A camera head is bolted to its tilt motor through four hexagonal standoffs, which carry all the load and torque. They don't locate the head exactly on the motor's axis. That is the job of this part.

On the motor side is a flat flange with a round pilot, 22.96 mm in diameter and 3 mm high. On the head side, 45 mm away face to face, is a 6 mm plate with a 23 mm hole. The part will be glued into that hole, and must slide onto the pilot when the head is fitted.

The standoffs are 7 mm across flats, stand on a 36 mm circle and may end up turned any way. They alone must set the 45 mm distance. One per robot, so 50 a year.

Two round features on one axis call for a plain turned tube, here in 6061-T6. One end is a 23 mm socket for the motor's pilot, with 0.04 mm of play to slide on. The other is a spigot 22.94 mm in diameter and 4 mm long, which stays inside the 6 mm plate and leaves a thin gap for the glue.

The standoffs limit the outside. With a corner turned inward they reach to within 13.96 mm of the axis, so a 27 mm tube clears them by almost 0.5 mm. It also leaves a 2 mm wall round the socket and a shoulder behind the spigot.

The tube must never carry the clamping force. Its socket end stops 0.3 mm short of the flange, and the pilot ends 1 mm short of the socket's bottom. The standoffs therefore meet both faces first.

An 18 mm bore runs through the rest and takes out weight. Lead-in chamfers help both joints together.

The part in FreeCAD (millimetres):

```python
"""Drive trunnion. It centres the cradle on the pitch shaft; the four brass standoffs round it carry the load."""

import math

import FreeCAD as App
import Part
from FreeCAD import Vector

LEAD_IN = 0.4
SPINDLE_BORE = 18
FLANGE_FACE = 15
FLANGE_PILOT = 23
FLANGE_PILOT_L = 3
CHEEK_X = 88
CRADLE_X = 22
CRADLE_T = 6
TRUNNION_L = CHEEK_X - FLANGE_FACE - CRADLE_X - CRADLE_T
TRUNNION_D = 27


def chamfered(corners):
    """A turned profile (r, z), in which a third number breaks that corner."""
    points = []
    for before, corner, after in zip(corners[-1:] + corners[:-1], corners, corners[1:] + corners[:1]):
        if len(corner) == 2:
            points.append(corner)
            continue
        for other in (before, after):
            share = corner[2] / math.dist(corner[:2], other[:2])
            points.append(tuple(a + (b - a) * share for a, b in zip(corner[:2], other[:2])))
    return points


def section(corners):
    """The half section of a round piece about z."""
    points = [Vector(r, 0, z) for r, z in chamfered(corners)]
    return Part.Face(Part.makePolygon(points + points[:1]))


TRUNNION_PROFILE = [(FLANGE_PILOT / 2, 0.3, LEAD_IN), (TRUNNION_D / 2, 0.3), (TRUNNION_D / 2, TRUNNION_L), (FLANGE_PILOT / 2 - 0.03, TRUNNION_L),
                    (FLANGE_PILOT / 2 - 0.03, TRUNNION_L + 4, LEAD_IN), (SPINDLE_BORE / 2, TRUNNION_L + 4, LEAD_IN), (SPINDLE_BORE / 2, FLANGE_PILOT_L + 1), (FLANGE_PILOT / 2, FLANGE_PILOT_L + 1)]

result = section(TRUNNION_PROFILE).revolve(Vector(0, 0, 0), Vector(0, 0, 1), 360)
Part.show(result)
```
